- Seals the bonded magnets of a turning rotor away from ultra-high vacuum, so no adhesive outgasses. It is never reopened; 150 a year.
- Datum: front face of the 316L carrier's cheek, measuring rearward, all on one axis.
- Cheek: 68.25 mm diameter, 0 to 6 mm. Two slots break its rim from 2 mm back.
- Flux ring: 6 to 41.4 mm. Its magnets reach 67.74 mm diameter over their corners.
- Carrier core: 57 mm diameter, running on to 53.3 mm. The part goes on from this end.
- Around it stands a fixed wall of 70 mm bore, back to 50.3 mm. Keep at least 0.3 mm a side for running at 500 rpm.
- Eighteen alternating poles pull outward through the part. It mustn't short them, and every bit of distance costs torque.
- Outside: 1e-10 mbar and 250 °C bakes. Inside: gas closed in at 1 bar, cold.

Both ends must stay gas-tight through a bake with no polymer, so I weld them. 316L matches the carrier, so the two grow together and don't strain the seams. It is also practically non-magnetic, so it doesn't short the poles.

Between the magnet corners and the fixed wall there is (70 - 67.74) / 2 = 1.13 mm a side. A 68.3 bore clears the corners by 0.28, and a 69.3 outside leaves 0.35 to run in. That makes the wall 0.5. Gas closed in at 1 bar reaches 0.18 MPa at 250 °C, and 0.18 x 34.15 / 0.5 = 12 MPa of hoop stress is little for this steel.

It is a cup turned in one piece, since a tube with a loose end ring would need a third seam. The end is 3 mm thick, with a 57.05 hole for the core. Both fits have 0.05 on diameter, close enough for laser seams without filler.

At 44.4 long, the open rim ends flush with the cheek's front face. Both seams then lie on end faces, clear of the cheek's slots and the running gap.

CAD program (OpenSCAD, mm):

```openscad
// Sleeve.

$fn = 180;

FIT = 0.05;  // slip fit on the core, on diameter; it widens the end's hole
MAGNET_L = 35;
CORE_D = 57;
SLEEVE_BORE = 68.3;
SLEEVE_D = 69.3;
CHEEK_T = 6;
SLEEVE_END_T = 3;
FLUX_L = MAGNET_L + 0.4;
CAN_L = CHEEK_T + FLUX_L + SLEEVE_END_T;

// Half section of a turned piece, from [diameter, z] corners.
module section(points) {
    polygon([for (p = points) [p[0] / 2, p[1]]]);
}

rotate_extrude()
    section([
        [SLEEVE_BORE, 0],
        [SLEEVE_D, 0],
        [SLEEVE_D, CAN_L],
        [CORE_D + FIT, CAN_L],
        [CORE_D + FIT, CAN_L - SLEEVE_END_T],
        [SLEEVE_BORE, CAN_L - SLEEVE_END_T]
    ]);
```
